The cable door of a 10 kV switch may open only when the switch is earthed, and the switch must then stay earthed until the door is shut; this slide links the two by moving 14 mm down and up. Measured from the switch's axis, seen from the front, it runs behind a cam of 40 mm radius, whose only notch, 14 mm deep, takes a 12 mm dowel carried by the slide; it is guided by the shaft's 14 mm neck and by a slot of 36.5 x 6.5 mm in a shelf 209 mm below. The door swings in a ramp with its top at -238 mm and a catch with its underside at -285 mm, both at x = -8 to -2 mm; a locking knob comes within 15 mm of the centre line on the left, the drive can push with 80 N·m, and 400 are needed a year.

All the slide's work lies in one plane, so it is a flat plate of 6 mm mild steel, laser-cut and zinc-plated. Only the dowel's hole is reamed, 47 mm above the axis. With the slide up, the dowel clears the cam by 1 mm.

A slot 14.4 mm wide and 28.4 mm long fits round the shaft's neck and allows the 14 mm of travel. The lower part is 36 mm wide and runs in the shelf's slot, so the slide can't tilt. The head narrows to 28 mm to pass the locking knob.

The foot is a jaw 48 mm high. The ramp lifts its upper edge as the door shuts. The catch has to push its lower edge down before the door can open, and the cam prevents that unless its notch is there. The jaw leaves 10 mm to the right of ramp and catch, because they swing in an arc.

When the slide bolts the switch, 80 N·m bends the head beside the slot: 80,000/677 mm³ = 118 MPa, well below the steel's 235 MPa.

The part in build123d (millimetres):

```python
"""Interlock slide. Its head is narrowed beside the locking knob; its foot is a jaw for the door's ramp and catch."""

import math
from build123d import *

UP = (0, 0, 1)
RIGHT = (1, 0, 0)
IN = (0, 1, 0)
CUT = Mode.SUBTRACT
SWITCH_Z = 1300
CABLE_DOOR = (130, 1080)
CAM_R = 40
SLIDE_DROP = 14
NECK_D = 14
SLIDE_T = 6
SLIDE_W = 36
RAMP_Z = CABLE_DOOR[1] - 18
CATCH_Z = CABLE_DOOR[1] - 48
CATCH_H = 17
DOWEL_D = 12


def point(axis, u, v, level):
    return Vector({"X": (level, u, v), "Y": (u, level, v), "Z": (u, v, level)}[axis])


def rect(u0, u1, v0, v1, radius=0):
    return [(u0, v0, radius), (u1, v0, radius), (u1, v1, radius), (u0, v1, radius)]


def seat(x, y, z, way=UP):
    """The place of a round piece whose own z points along way."""
    return Location(Plane((x, y, z), x_dir=IN if abs(way[0]) > 0.9 else RIGHT, z_dir=way))


def outline(axis, corners, level):
    """A closed sketch; a third number rounds that corner."""
    spots, ends, edges = [point(axis, c[0], c[1], level) for c in corners], [], []
    for k, (corner, p) in enumerate(zip(corners, spots)):
        radius = corner[2] if len(corner) > 2 else 0
        back, on = (spots[k - 1] - p).normalized(), (spots[(k + 1) % len(spots)] - p).normalized()
        half = math.radians(back.get_angle(on)) / 2
        ends.append((p + back * (radius / math.tan(half)), p + on * (radius / math.tan(half))))
        if radius:
            edges.append(Edge.make_three_point_arc(ends[k][0], p + (back + on).normalized() * (radius / math.sin(half) - radius), ends[k][1]))
    edges += [Edge.make_line(a[1], b[0]) for a, b in zip(ends, ends[1:] + ends[:1]) if (a[1] - b[0]).length > 1e-6]
    return Face(Wire.combine(edges)[0])


def prisms(axis, outlines, start, end, mode=Mode.ADD):
    extrude([outline(axis, corners, min(start, end)) for corners in outlines], amount=abs(end - start), dir=point(axis, 0, 0, 1), mode=mode)


def prism(axis, corners, start, end, mode=Mode.ADD):
    prisms(axis, [corners], start, end, mode)


def bosses(axis, centres, d, start, end, mode=Mode.ADD):
    with Locations(*[seat(*point(axis, u, v, (start + end) / 2), tuple(point(axis, 0, 0, 1))) for u, v in centres]):
        Cylinder(d / 2, abs(end - start), mode=mode)


def holes(axis, centres, d, start, end):
    bosses(axis, centres, d, start, end, CUT)


head, jaw, half = CAM_R + DOWEL_D / 2 + 1, CATCH_Z - SWITCH_Z, NECK_D / 2 + 0.2
flank = [(SLIDE_W / 2, jaw - CATCH_H - 11, 4), (SLIDE_W / 2, -90, 5), (NECK_D, -70, 5), (NECK_D, head + 14, 5)]
with BuildPart() as piece:
    prism("Y", flank + [(-x, z, r) for x, z, r in flank[::-1]], 0, SLIDE_T)
    prisms("Y", [rect(-half, half, -half, SLIDE_DROP + half, half), rect(-SLIDE_W, 8, jaw - CATCH_H - 1, RAMP_Z - SWITCH_Z)], 0, SLIDE_T, CUT)
    holes("Y", [(0, head)], DOWEL_D, 0, SLIDE_T)

result = piece.part
```
